A folding cart with crossed legs needs something to stop its feet from sliding apart.

- It links the two lower crossbars: 10 mm round, parallel, at one height, 445 mm apart between centres when the cart stands open. It sets that distance.
- It pulls at the middle of the bars, with up to 108 N between them.
- When the cart is folded the bars come together, and it must let them, without getting in the way or needing to be undone.
- Room: elastic straps wrap the bars from 45 mm either side of the middle. A full bag hangs 90 mm above the bars.
- It is fitted after the bars are fixed at both ends, and the stance should be adjustable then.
- Damp household air; 50,000 a year.

Only tension is needed, and the link must go limp in folding, so I use woven webbing rather than a rigid brace. It is 25 mm wide and 1 mm thick, which leaves over 30 mm to the straps on each side.

A closed loop round both bars needs no holes or fittings in them. It also has two runs, so each carries only 54 N. The bars' ends are already fixed, so the loop must open: its ends overlap by 100 mm under the bars, with a 1.6 mm gap for hook-and-loop tape. Sliding the lap sets the stance. The lap is loaded in shear, 54 N over 25 x 100 mm, or 0.02 N/mm²; its hold after long use is to be tested.

The cut length is two runs of 445 mm, a half turn round each bar, and the lap: about 1,025 mm. It is stock webbing, simply cut to length.

The model, in OpenSCAD:

```openscad
// Spread strap.

$fn = 96;

LEAN = 34.5;  // each leg, from the vertical
PIVOT_Z = 478;
BAR_AT = 393;  // pivot to each crossbar
BAR_D = 10;
TAPE_T = 1;
STRAP_W = 25;
// the spread strap's closure, and the strap's bend into it
LAP_X = 110;
LAP_L = 100;
LAP_GAP = 1.6;
LAP_R = 200;
WRAP_R = (BAR_D + TAPE_T) / 2;  // a strap's centre line round a bar

BAR_X = BAR_AT * sin(LEAN);
LOW_Z = PIVOT_Z - BAR_AT * cos(LEAN);

lap = LAP_GAP + TAPE_T;
lap_start = LAP_X - LAP_L / 2;
lap_end = LAP_X + LAP_L / 2;
lap_z = LOW_Z - WRAP_R - lap;

// Centres of the three bends
front = [BAR_X, LOW_Z];
back = [-BAR_X, LOW_Z];
bend = [lap_start, lap_z + LAP_R];

// Where the taut strap leaves the back bar and meets the bend, as an angle round both
d = bend - back;
leave = atan2(d.y, d.x) - acos((WRAP_R - LAP_R) / norm(d));

width = STRAP_W;
thickness = TAPE_T;
wrap_out = WRAP_R + thickness / 2;
wrap_in = WRAP_R - thickness / 2;
bend_out = LAP_R + thickness / 2;
bend_in = LAP_R - thickness / 2;

// A point on a circle, in the strap's plane.
function rim(centre, radius, angle) = centre + radius * [cos(angle), sin(angle)];

// Points along a circle, from one angle to another.
function arc(centre, radius, start, end) =
    let (steps = max(2, ceil(abs(end - start) / 360 * $fn)))
    [for (i = [0:steps]) rim(centre, radius, start + (end - start) * i / steps)];

rotate([90, 0, 0])
    linear_extrude(height = width, center = true)
        polygon(concat(
            // outer side, from the upper end of the lap round to the lower
            [[lap_start, LOW_Z - wrap_out]],
            arc(front, wrap_out, -90, 90),
            arc(back, wrap_out, 90, leave + 360),
            arc(bend, bend_out, leave, -90),
            [[lap_end, lap_z - thickness / 2]],
            // inner side, and back
            [[lap_end, lap_z + thickness / 2]],
            arc(bend, bend_in, -90, leave),
            arc(back, wrap_in, leave + 360, 90),
            arc(front, wrap_in, 90, -90),
            [[lap_start, LOW_Z - wrap_in]]
        ));
```
